- Turns a volume potentiometer from outside a rain-exposed case.
- Datum: the case wall's outer face, on the shaft's axis; depths run inward.
- The wall has a 9 mm bore, 4 mm deep, with a 0.4 mm bevel at its mouth.
- The shaft is 6 mm across. Its tip is 5 mm deep, and from there a flat 8 mm long leaves 4.5 mm of thickness.
- The unit's base reaches 9.5 mm out from the wall; stay inside that, so that knocks hit the base first.
- Rain must not pass through the bore.
- The user turns it with fingers or a small screwdriver.
- -20 to 55 °C. 100 a year.

The bore is the only place for a seal, so the knob has a stem that fills it: 8.7 mm across, with a groove for a 5.5 x 2 mm O-ring. The groove is 5.8 mm across, which leaves 1.6 mm for the 2 mm cord, a squeeze of a fifth. It has to lie ahead of the shaft's tip, where the stem is solid; over the 6.1 mm shaft hole it would cut right through.

Behind it the stem runs on to 12 mm from the head, so the D-shaped hole grips 6.8 mm of the flat. A dab of silicone keeps the knob on.

The head is 10 mm across, narrows to 8.6 mm, and stands 5.5 mm out from the wall with 0.2 mm of clearance under it. A slot 6.8 mm long and 0.9 mm wide takes the screwdriver. Resin printing gives the groove and the thin D-hole their fine detail.

The part in OpenSCAD (millimetres):

```openscad
/*
Volume knob. Takes a 6 mm shaft with a 4.5 mm flat; a dab of silicone keeps it on.

z = 0 is the head's underside, 0.2 mm outside the wall's outer face, and z runs outward.
SHELL_REAR, POT_FACE_Y and KNOB_Y are measured inward from the edge of the unit's base.
*/

$fn = 96;

GAP = 0.2;
SHELL_REAR = 11;
BAND_T = 1.5;
POT_FACE_Y = 34.5;
POT_SHAFT_L = 20;
POT_SHAFT_D = 6;
POT_FLAT = 4.5;
KNOB_D = 10;
KNOB_TIP_D = 8.6;
KNOB_H = 5.3;
KNOB_TIP_R = 0.8;
KNOB_SLOT = 0.9;
KNOB_SLOT_L = 6.8;
KNOB_STEM_D = 8.7;
KNOB_STEM_L = 12;
RING_Z = -2.4;
GROOVE_D = 5.8;
GROOVE_W = 2.5;
KNOB_Y = SHELL_REAR - BAND_T - GAP;
eps = 0.01;

shaft_end = KNOB_Y - (POT_FACE_Y - POT_SHAFT_L);
stem = KNOB_STEM_D / 2;
low = RING_Z - GROOVE_W / 2;
high = RING_Z + GROOVE_W / 2;

// The head tapers from z = 1 to its rounded tip.
taper = atan((KNOB_D - KNOB_TIP_D) / 2 / (KNOB_H - 1));
tip_x = KNOB_TIP_D / 2 + KNOB_TIP_R * tan(taper) - KNOB_TIP_R / cos(taper);
tip_steps = 24;

module body() {
    rotate_extrude()
        polygon(concat(
            [[0, -KNOB_STEM_L], [stem - 0.3, -KNOB_STEM_L], [stem, 0.3 - KNOB_STEM_L],
             [stem, low], [GROOVE_D / 2, low], [GROOVE_D / 2, high], [stem, high],
             [stem, 0], [KNOB_D / 2, 0], [KNOB_D / 2, 1]],
            [for (i = [0 : tip_steps])
                let (a = taper + (90 - taper) * i / tip_steps)
                [tip_x + KNOB_TIP_R * cos(a), KNOB_H - KNOB_TIP_R + KNOB_TIP_R * sin(a)]],
            [[0, KNOB_H]]
        ));
}

module shaft_hole() {
    translate([0, 0, shaft_end - KNOB_STEM_L])
        linear_extrude(KNOB_STEM_L)
            difference() {
                circle(POT_SHAFT_D / 2 + 0.05);
                translate([0, POT_FLAT + 0.05])
                    square(POT_SHAFT_D, center = true);
            }
}

module slot(length, width, z0, z1) {
    translate([0, 0, z0])
        linear_extrude(z1 - z0)
            hull()
                for (x = [-1, 1])
                    translate([x * (length - width) / 2, 0])
                        circle(d = width);
}

difference() {
    body();
    shaft_hole();
    slot(KNOB_SLOT_L, KNOB_SLOT, KNOB_H - 1.2, KNOB_H + eps);
}
```
